This is the top of a wiping head 280 mm wide, for a window vacuum. It roofs the air path and, with a lower cover, grips the rubber blade. Datum: the head meets the body at x = 0, the covers meet at z = 0, and y runs across, in mm.

The blade has a 4 mm round bead centred on x = -52.8, z = 0. From it a web 2.2 thick runs forward, dropping 24°. Users must be able to slide the blade out sideways. Up to 20 N acts on it.

Six 2.2 mm thread-forming screws come from below and reach z = 4.5, at (-46.8, ±126), (-42, ±60) and (-6.5, ±22). An air tube, 24 wide and 11 high from z = 0, leaves through the end at x = 0. The body's end there is about 60 wide and rises to z = 35.

It gets wet and is rinsed often. 100,000 a year.

A wide, visible shell with straight edges suits injection moulded ABS, parted on the z = 0 seam so that bosses and cavity lie along the pull. The roof falls from the body's height to a thin front edge.

Ahead of x = -49 the cover is solid. This bar holds the upper half of the bead's groove and backs the blade along its whole length. The groove is 0.1 mm clear of the bead over the middle 272 mm and pinches it by 0.2 mm only in the last 4 mm at each end. The blade stays put, yet slides out by hand.

Six bosses about 5 mm across stand inside, with 1.8 mm holes for the threads. The holes are 6 mm deep at the thin outer ends and 9 mm elsewhere, so the screws never bottom. The opening for the tube is 0.2 mm wider on each side.

The model, in FreeCAD:

```python
"""Upper head cover."""

import math

import FreeCAD as App
import Part
from FreeCAD import Vector

DRAFT = 0.6
PLAY = 0.1
HEAD_W, HEAD_WALL = 280, 1.8
# x, half width, height in the middle, crease y, crease z
WING = ((2, 29.5, 36.5, 17, 27.3), (-8, 36.5, 31.4, 17.5, 24.6), (-19, 56, 25.2, 24, 21), (-30, 97, 19, 62, 15.8),
        (-40.5, 140, 13, 106, 11.3), (-51, 183, 7.1, 150, 6.7), (-63, 232, 0.6, 200, 0.5))
BEAD_X, BEAD_R, BLADE_L, BLADE_T, BLADE_DROP = -52.8, 2, 17.5, 2.2, 24
GRIP_L, GRIP_SQUEEZE = 4, 0.2  # only the groove's ends pinch the squeegee, so that it slides out
FRONT_BAR = BEAD_X + 3.8  # the upper cover is solid ahead of this
HEAD_SCREWS = [(x, s * y) for x, y in ((-46.8, 126), (-42, 60), (-6.5, 22)) for s in (-1, 1)]
TUBE_W = 24
TUBE_H = 11
UPPER_EDGE = [(-60.5, 45), (-61.8, 0), (-59.5, -2.9), (BEAD_X, 0)]


def slab(corners, half):
    """A side outline extruded both ways from the middle plane."""
    points = [Vector(x, -half, z) for x, z in corners]
    return Part.Face(Part.makePolygon(points + points[:1])).extrude(Vector(0, 2 * half, 0))


def peg(at, radius, start, end):
    """A round boss or core pin that narrows toward its end."""
    high = abs(end - start)
    tip = radius - high * math.tan(math.radians(DRAFT))
    return Part.makeCone(radius, tip, high, Vector(*at, start), Vector(0, 0, end - start))


def drafted_block(x, z, length, width, high):
    """A block centred on x that stands on z and narrows upward."""
    inset = high * math.tan(math.radians(DRAFT))
    a, b = length / 2, width / 2
    block = Part.makeWedge(-a, 0, -b, -b + inset, -a + inset, a, high, b, b - inset, a - inset)
    return block.rotated(Vector(0, 0, 0), Vector(1, 0, 0), 90).translated(Vector(x, 0, z))


def strip_bar(length, grow=0.0):
    """The squeegee's bead and blade, in the head."""
    thick = BLADE_T + 2 * grow
    bead = Part.makeCylinder(BEAD_R + grow, length, Vector(0, length / 2, 0), Vector(0, -1, 0))
    blade = Part.makeBox(BLADE_L, length, thick, Vector(-BLADE_L, -length / 2, -thick / 2))
    bar = bead.fuse(blade)
    return bar.rotated(Vector(0, 0, 0), Vector(0, -1, 0), BLADE_DROP).translated(Vector(BEAD_X, 0, 0))


def wing(wall=0.0):
    """The upper half of the head, solid; with a wall, the room inside it."""
    sink = 1.5 * wall
    sections = []
    for x, half, middle, crease_y, crease_z in WING:
        x -= 1.1 * wall
        y, z = crease_y - wall / 2, crease_z - sink
        edge = half - wall
        pull = y + 0.88 * (edge - y)
        top = Vector(x, 0, middle - sink)
        right = Part.BezierCurve()
        right.setPoles([Vector(x, y, z), Vector(x, pull, z / 2), Vector(x, edge, 0)])
        left = Part.BezierCurve()
        left.setPoles([Vector(x, -edge, 0), Vector(x, -pull, z / 2), Vector(x, -y, z)])
        sections.append(Part.Wire([
            Part.makeLine(top, Vector(x, y, z)),
            right.toShape(),
            Part.makeLine(Vector(x, edge, 0), Vector(x, edge, -8)),
            Part.makeLine(Vector(x, edge, -8), Vector(x, -edge, -8)),
            Part.makeLine(Vector(x, -edge, -8), Vector(x, -edge, 0)),
            left.toShape(),
            Part.makeLine(Vector(x, -y, z), top),
        ]))
    bounds = drafted_block(-40, -4, 80 - 2 * wall, HEAD_W - 2 * wall, 49)
    return Part.makeLoft(sections, True, False, False, 8).common(bounds)


room = wing(HEAD_WALL)
for at in HEAD_SCREWS:
    room = room.cut(peg(at, 2.7, 25, 0))
room = room.cut(slab([(-70, -9), (FRONT_BAR - 0.3, -9), (FRONT_BAR + 0.15, 12), (-70, 12)], 150))

tube = drafted_block(0, -1, 8, TUBE_W + 0.4, TUBE_H + 1.05)

cover = wing().common(slab([(5, 0), (5, 45), *UPPER_EDGE], 150))
cover = cover.cut(room)
cover = cover.cut(strip_bar(300, -GRIP_SQUEEZE))
cover = cover.cut(strip_bar(HEAD_W - 2 * GRIP_L, PLAY))
cover = cover.cut(tube)
for at in HEAD_SCREWS:
    cover = cover.cut(peg(at, 0.92, -1, 6 if abs(at[1]) > 100 else 9))

result = cover.removeSplitter()
Part.show(result)
```
